- Insulates the front end of a motor's stator core and shapes the end turns of twelve coils, each machine-wound round one tooth with 25 turns of 0.6 mm wire.
- Datum: the core's end face and axis.
- Core: bore 35.2 mm, twelve teeth 4.6 mm wide centred at 15° + 30°k, their shoes inside radius 18.9. Slot floors are 25.3 mm from the axis. Liners 0.25 mm thick cover the slots' walls and stand 0.6 mm out of the core. Four 1.5 mm holes lie on a 51.2 mm circle, the first at 45°.
- End turns: 2 mm thick near the bore, 2.7 mm at the outside.
- A 35 mm bearing passes through the bore at assembly.
- Room: housing bore 53.3 mm; a bearing boss of 41.6 mm diameter ends 5.2 mm from the core.
- 60 V supply, winding class F (155 °C), varnished and baked.
- 10,000 a year.

The wire must bend over each tooth without touching steel, and stay clear of the rotor. One moulding does this for all twelve teeth. PPS with 40 % glass stands the class F winding and the varnish oven.

Each tooth gets a cap 4.6 mm wide and 1.8 mm high. It is no wider than the tooth: the slot liners run 0.6 mm up its sides and keep the wire off the steel's edges. Its upper edges are rounded to 1.2 mm, twice the wire's diameter, so the enamel is not bent over a sharp corner.

Flanges over the tooth shoes stand 4.2 mm high. The turns there reach 1.8 + 2 = 3.8 mm, so they cannot slip into the bore. The flanges start at a radius of 17.7 mm and let the 35 mm bearing pass. A 53 mm outer rim, 0.9 mm thick, ties the caps together; the coils' crowns may stand 0.3 mm above it.

Four tapered pegs, 1.4 mm at the root, find the core's holes. Half a degree of draft lets the part leave a mould that parts at the core face.

The part in CadQuery (millimetres):

```python
"""End insulator. A rounded cap on each tooth, between the rim and a flange that covers the tooth's shoe."""

import math
import cadquery as cq

DRAFT = 0.5
SLOTS = 12
TOOTH_W = 4.6
TOOTH_NECK_R = 18.9
SLOT_MOUTH = 2.1
SLOT_LIP_R = 18.5
PEG_PCD, PEG_HOLE, PEG_L = 51.2, 1.5, 1.5
INSULATOR_D, INSULATOR_H, INSULATOR_WALL, INSULATOR_TIP_R = 53, 4.2, 0.9, 17.7
TOOTH_CAP_H, TOOTH_CAP_EDGE = 1.8, 1.2  # the wire is bent over these caps


def polar(r, angle):
    return r * math.cos(math.radians(angle)), r * math.sin(math.radians(angle))


def circle_of(pcd, count, first=0):
    return [polar(pcd / 2, first + 360 * k / count) for k in range(count)]


def turned_by(points, angle):
    c, s = polar(1, angle)
    return [(x * c - y * s, x * s + y * c) for x, y in points]


def lean(length, angle):
    return length * math.tan(math.radians(angle))


PEG_SPOTS = circle_of(PEG_PCD, 4, 45)

HALF_SLOT = 180 / SLOTS
SHOE_TIP = turned_by([(SLOT_LIP_R, -SLOT_MOUTH / 2)], HALF_SLOT)[0]  # where the slot's mouth begins, on the tooth that lies along +x

r, wall, slope, half = INSULATOR_D / 2, INSULATOR_WALL, lean(INSULATOR_H, DRAFT), TOOTH_W / 2
cap_start = INSULATOR_TIP_R + 0.5
cap = (
    cq.Workplane("XY")
    .box(r - wall / 2 - cap_start, TOOTH_W, TOOTH_CAP_H, centered=(False, True, False))
    .edges("|X and >Z")
    .fillet(TOOTH_CAP_EDGE)
    .translate((cap_start, 0, 0))
)
shoe = [(TOOTH_NECK_R, half), SHOE_TIP, polar(INSULATOR_TIP_R, 11.5), (INSULATOR_TIP_R, 1)]
flange = (
    cq.Workplane("XY")
    .polyline(shoe + [(x, -y) for x, y in shoe[::-1]])
    .close()
    .extrude(INSULATOR_H, taper=DRAFT)
)
tooth = cap.union(flange)

insulator = (
    cq.Workplane("XZ")
    .polyline([(r - wall, 0), (r, 0), (r - slope, INSULATOR_H), (r - wall + slope, INSULATOR_H)])
    .close()
    .revolve(360, (0, 0, 0), (0, 1, 0))
)
for k in range(SLOTS):
    insulator = insulator.union(tooth.rotate((0, 0, 0), (0, 0, 1), HALF_SLOT + 360 * k / SLOTS))
for x, y in PEG_SPOTS:
    peg = cq.Solid.makeCone(PEG_HOLE / 2 - 0.15, PEG_HOLE / 2 - 0.05, PEG_L, cq.Vector(x, y, -PEG_L))
    insulator = insulator.union(cq.Workplane(obj=peg))

result = insulator
```
